Between the two sliding tubes of a shear handle there must be a lining that lets them move without rattle or scraped paint. All positions run back from the outer tube's mouth. The inner tube is 30 x 20 mm outside and the outer tube's bore is 32.4 x 22.4 mm, both flat ovals. A housing lip 1.5 mm ahead of the mouth, with a 30.8 x 20.8 mm opening, can hold the lining in place. At 7 mm a 6.2 mm lock pin enters from above and a 5 mm screw tip from below. At full extension a stop on the inner tube meets the lining at 72.4 mm with 700 N. A 3 mm pin then stands 0.5 mm out of the inner tube, top and bottom, 7 mm ahead of that stop. Bending adds 220 N at the mouth. We make 200,000 handles a year, for use outdoors.

A closed sleeve this long and thin would have no room for draft, so the lining is split into two equal acetal halves. Each is 0.95 mm thick and comes out of a plain two-plate mould. The play is 0.15 mm a side on the inner tube and 0.1 mm in the outer one.

A 1.5 mm flange fills the space between the tube's mouth and the housing's lip, so the shell cannot travel. Each flange lands on the lip with about 43 mm², so half of 700 N gives about 8 MPa.

One 6.9 mm hole clears the lock pin in the upper shell and the screw tip in the lower, so both halves are the same piece. A 4 mm wide slot, 10 mm deep from the rear, clears the standing pin. The last 3 mm taper on the outside to lead the shell into the outer tube.

The model, in CadQuery:

```python
"""Guide shell. Half a liner between the tubes; its flange lies between the outer tube's mouth and the housing's lip.
x = 0 is the lock pin's axis, 7 mm behind the outer tube's mouth, and +x points ahead; z = 0 is the tubes' axis.
Only inner_x, lock_x and inner_end are counted from the bend in the handle's lever."""

import cadquery as cq

snug = 0.1
play = 0.2
tube_w = 30
tube_h = 20
tube_l = 280
inner_x = -12
lock_x = -226
lock_d = 6.5
inner_end = inner_x - tube_l
stop_pin_x = 7
stop_pin_d = 3
outer, outer_wall, outer_x = 2, 0.8, 7  # flat oval tube 34 x 24
liner = outer - outer_wall - snug
slide_play = 0.15
overrun = 0.6
shell_l, shell_flange, shell_z, flange_z = lock_x + outer_x - inner_end - overrun, 1.5, 0.5, 6.5
lead = 3


def oval(x, off):
    return cq.Workplane("YZ", origin=(x, 0, 0)).slot2D(tube_w + 2 * off, tube_h + 2 * off)


def above(z):
    """The space above a height."""
    return cq.Workplane("XY", origin=(0, 0, z)).box(4 * shell_l, 2 * tube_w, 2 * tube_h, centered=(True, True, False))


# leads into the outer tube
tip = (
    oval(outer_x - shell_l + lead, liner)
    .workplane(offset=-lead)
    .slot2D(tube_w + 2 * (liner - 0.3), tube_h + 2 * (liner - 0.3))
    .loft(ruled=True)
)
sleeve = oval(outer_x, liner).extrude(-(shell_l - lead)).union(tip).intersect(above(shell_z))
flange = oval(outer_x, outer - play).extrude(shell_flange).intersect(above(flange_z))
bore = oval(outer_x + shell_flange, slide_play).extrude(-(shell_l + shell_flange))
lock_hole = cq.Workplane("XY").circle(lock_d / 2 + play).extrude(tube_h)
pin_slot = (  # clears the stop pin's end
    cq.Workplane("XY", origin=(outer_x - shell_l, 0, 0))
    .slot2D(2 * (stop_pin_x + stop_pin_d), stop_pin_d + 1)
    .extrude(tube_h)
)

result = sleeve.union(flange).cut(bore).cut(lock_hole).cut(pin_slot)
```
